The thumb of a robot hand curls when a bronze nut is driven along it. We need the screw, 1,500 a year.

All places are from the motor's mounting face, outward:
- Motor shaft: 2 mm, with a flat 0.75 mm from its axis, ending at 5.8 mm. It turns at 850 rpm when free, less under load, and must carry no thrust.
- Thrust bearing, 4 × 9 × 4, from 3 to 7 mm, with a shim on it: 0.2 mm as drawn, and chosen from 0.1 to 0.4 mm at assembly to leave the screw 0.03 to 0.1 mm of end play.
- Bronze bush with a 4 mm bore, from 8.05 to 9.85 mm. Its near face can take thrust.
- Nut, 6.4 mm long: its centre moves from 15.8 to 22.8 mm, in 0.8 s at most.

Gripping pushes the screw toward the motor with 90 N, or 180 N at stall. A push on the thumb's back reverses it. The thumb must hold its position without power.

Travel is 7 mm. An M4 thread with its 0.7 mm pitch covers that in just under ten turns, 0.70 s at 850 rpm; the motor may slow to 750 rpm before it takes 0.8 s. It also locks: it slips back only if friction is under about 0.054, and greased steel on bronze at rest has about 0.1.

I turn it from 303 stainless, which cuts cleanly and pairs well with bronze. A 6 mm collar, 0.8 mm thick, stands between shim and bush with 0.05 mm of play. It presses on the thrust bearing when gripping and on the bush's face the other way, so the motor's shaft gets no thrust. At 180 N the collar's root sees 180/(π × 4 × 0.8) = 18 MPa.

Plain journals run in bearing and bush. A 3.1 mm relief ends the thread, at 24 MPa. The motor's end has a flatted socket, 3 mm deep, which slips over the shaft. The thread ends at 25.5 mm.

CAD program (CadQuery, mm):

```python
"""Thumb screw. M4; the collar carries a pinch through the shim into the thrust bearing, which lies on the motor's nose, and the other way into the bush."""

import math
import cadquery as cq

RUN = 0.04  # play of the journal in the bush, and of the motor's shaft in the socket
BOND = 0.02  # play of the journal in the thrust bearing
BEARING, THRUST = (4, 8, 2), (4, 9, 4)  # of the first, only the bore is used here, for the journal; the second is the thrust bearing, F4-9M, which carries 640 N static
SCREW_BUSH = (4, 8.5, 1.8)
SHIM = (4, 8, 0.2)
GAP = 0.1
SCREW_D = 4
SCREW_COLLAR = 6
COLLAR_T = 0.8
NOSE_L = 3
THUMB_SHAFT = 2
THUMB_FLAT = 0.75
SOCKET_L = 3
THUMB_MOTOR_Z = 34
BARREL_L = 10.7
THUMB_SCREW_TIP = 59.5


def lathe(*profile):
    """A turned body along z, from (diameter, z) corners."""
    return cq.Workplane("XZ").polyline([(d / 2, z) for d, z in profile]).close().revolve(360, (0, 0, 0), (0, 1, 0))


POINT = 0.3  # length of a drill's point, in diameters

RELIEF_D, RELIEF_L, JOURNAL = 3.1, 1.2, BEARING[0] - BOND
SHAFT_END = NOSE_L + GAP
THRUST_END = NOSE_L + THRUST[2]
THUMB_COLLAR = (THRUST_END + SHIM[2], THRUST_END + SHIM[2] + COLLAR_T)


def shaft_socket():
    """Takes the flatted shaft of a thumb motor."""
    r, flat = (THUMB_SHAFT + RUN) / 2, THUMB_FLAT + RUN / 2
    half = math.sqrt(r**2 - flat**2)
    socket = (
        cq.Workplane("XY", origin=(0, 0, NOSE_L))
        .moveTo(flat, -half)
        .lineTo(flat, half)
        .threePointArc((-r, 0), (flat, -half))
        .close()
        .extrude(SOCKET_L + GAP)
    )
    d, end = 2 * THUMB_FLAT, SHAFT_END + SOCKET_L + 1
    return socket.union(lathe((0, SHAFT_END), (d, SHAFT_END), (d, end), (0, end + POINT * d)))


THUMB_SCREW_L = THUMB_SCREW_TIP - THUMB_MOTOR_Z
THUMB_RELIEF, BUSH_JOURNAL = (BARREL_L - 0.2, BARREL_L - 0.2 + RELIEF_L), SCREW_BUSH[0] - RUN
THUMB_SCREW_PROFILE = (
    (0, SHAFT_END), (JOURNAL - 0.6, SHAFT_END), (JOURNAL, SHAFT_END + 0.3), (JOURNAL, THUMB_COLLAR[0]), (SCREW_COLLAR, THUMB_COLLAR[0]), (SCREW_COLLAR, THUMB_COLLAR[1]),
    (BUSH_JOURNAL, THUMB_COLLAR[1]), (BUSH_JOURNAL, THUMB_RELIEF[0]),
    (RELIEF_D, THUMB_RELIEF[0]), (RELIEF_D, THUMB_RELIEF[1]), (SCREW_D, THUMB_RELIEF[1]), (SCREW_D, THUMB_SCREW_L - 0.5), (SCREW_D - 1, THUMB_SCREW_L), (0, THUMB_SCREW_L),
)

result = lathe(*THUMB_SCREW_PROFILE).cut(shaft_socket())
```
